A 33 kV pole-top fuse cutout hangs from this earthed part, which holds its two insulators in a V. Positions are from the point where the insulator axes cross.
- Insulators: they point away from the pole, 21° above and 51° below the horizontal. Their end faces, 47 mm across, sit 55 mm from the crossing. Each has two M8 threads 28 mm apart in the plane of the V. The lower one must adjust 3 mm either way along that line.
- Crossarm bracket: its face falls towards the pole at 21°. Two M12 bolts stand 21 mm back and 76 mm down, and 54 mm back and 89 mm down.
- Two 5 mm plates are welded across the inside corner.
- One M10 earth lug.
- Load: 200 N down, 0.6 m out from the nearer M12 bolt, plus 40 Nm of weight.
- Outdoors, salt air. 6,000 a year; our strip tools stop at 8 mm.

The pull and the weight make 200 N × 0.6 m + 40 Nm = 160 Nm at the nearer M12 bolt. I use one bent bar of S355, 60 × 10 mm. Beside the 13.5 mm bolt hole its section modulus is 46.5 × 10² / 6 = 775 mm³, so the stress is about 206 MPa. An 8 mm bar would suit the strip tools but reach 323 MPa, too close to the 355 MPa yield.

At 10 mm the bar starts as a plain blank, and both bends are pressed in one stroke. The 72° bend sets the seats square to the insulators, and the 18° bend lays the tail on the bracket. Inside radii are 12 mm. Each seat stays flat for 24 mm from its centre, just enough for the 47 mm end face when it is centred. Slid 3 mm towards the bend, the lower insulator overhangs the flat by 2.5 mm. That does no harm: the bar falls away there, and the bolt, 17 mm from the centre, still stands on the flat. Inside the bend its 16 mm washer runs 1 mm onto the radius, where the bar rises only 0.04 mm.

The upper seat has 10 mm round holes. The lower has slots 14 × 10 mm, which give an M8 bolt 3 mm either way. They end 3 mm from the bend, so all holes are punched after forming. An 11 mm earth hole sits beyond the upper insulator. Zinc follows welding.

The model, in OpenSCAD:

```openscad
// Base, drawn from the point where the insulator axes cross.
// x halves the V, away from the pole; in service it points 15° below the horizontal. z is across the bar.

$fn = 96;

HALF_V = 36;
M10_HOLE = 11;
BASE_T = 10;
BASE_W = 60;  // the width bears 200 N of the hook stick
BASE_R = 12;
SEAT = 55;
SEAT_HOLE = 10;  // ISO 273 coarse for M8
SETTING = 2;  // the lower insulator slides in slots: 3 mm either way on the span of the contacts
BASE_TIP = 73;
BASE_KNEE = 37;
BASE_TAIL = 84;
BASE_KINK = 18;
MOUNT_AT = [29, 64];  // from the knee: two M12 bolts of the crossarm bracket
MOUNT_HOLE = 13.5;
EARTH_AT = 54;  // M10 earth lug
BOLT_PITCH = 28;
eps = 0.01;

function polar(r, a) = r * [cos(a), sin(a)];

// Headings of the three legs, from the tail to the tip
TAIL_LEG = 90 - HALF_V - BASE_KINK;
KNEE_LEG = 90 - HALF_V;
TIP_LEG = 90 + HALF_V;

// Corners of the outer face
KNEE = polar(SEAT, -HALF_V) - polar(BASE_KNEE, KNEE_LEG);
TAIL = KNEE - polar(BASE_TAIL, TAIL_LEG);
APEX = [SEAT / cos(HALF_V), 0];
TIP = polar(SEAT, HALF_V) + polar(BASE_TIP, TIP_LEG);

// Arc of a left-hand bend, at a depth below the outer face
function bend(corner, from, to, depth) =
    let (
        outer = BASE_R + BASE_T,
        centre = corner + polar(outer / cos((to - from) / 2), (from + to) / 2 + 90),
        steps = ceil((to - from) * $fn / 360)
    )
    [for (i = [0 : steps]) centre + polar(outer - depth, from - 90 + (to - from) * i / steps)];

// One face of the bent strip, from the tail to the tip
function face(depth) = concat(
    [TAIL + polar(depth, TAIL_LEG + 90)],
    bend(KNEE, TAIL_LEG, KNEE_LEG, depth),
    bend(APEX, KNEE_LEG, TIP_LEG, depth),
    [TIP + polar(depth, TIP_LEG + 90)]
);

function reversed(points) = [for (i = [len(points) - 1 : -1 : 0]) points[i]];

// The edge view of the bent strip
module strip() {
    polygon(concat(face(0), reversed(face(BASE_T))));
}

// Frames on the outer face: x along the strip, z out of it
module seat(side) {
    rotate(side * HALF_V) translate([SEAT, 0, 0]) rotate(-90) rotate([-90, 0, 0]) children();
}

module mount() {
    rotate(-HALF_V) translate([SEAT, -BASE_KNEE, 0]) rotate(-90 - BASE_KINK) rotate([-90, 0, 0]) children();
}

module bolt_pair() {
    for (side = [-1, 1])
        translate([side * BOLT_PITCH / 2, 0, 0]) children();
}

module hole(d) {
    translate([0, 0, -BASE_T - eps]) cylinder(d = d, h = BASE_T + 2 * eps);
}

module slot() {
    hull()
        for (x = [-SETTING, SETTING])
            translate([x, 0, 0]) hole(SEAT_HOLE);
}

difference() {
    linear_extrude(height = BASE_W, center = true) strip();
    seat(-1) bolt_pair() slot();
    seat(1) {
        translate([-EARTH_AT, 0, 0]) hole(M10_HOLE);
        bolt_pair() hole(SEAT_HOLE);
    }
    mount()
        for (along = MOUNT_AT)
            translate([along, 0, 0]) hole(MOUNT_HOLE);
}
```
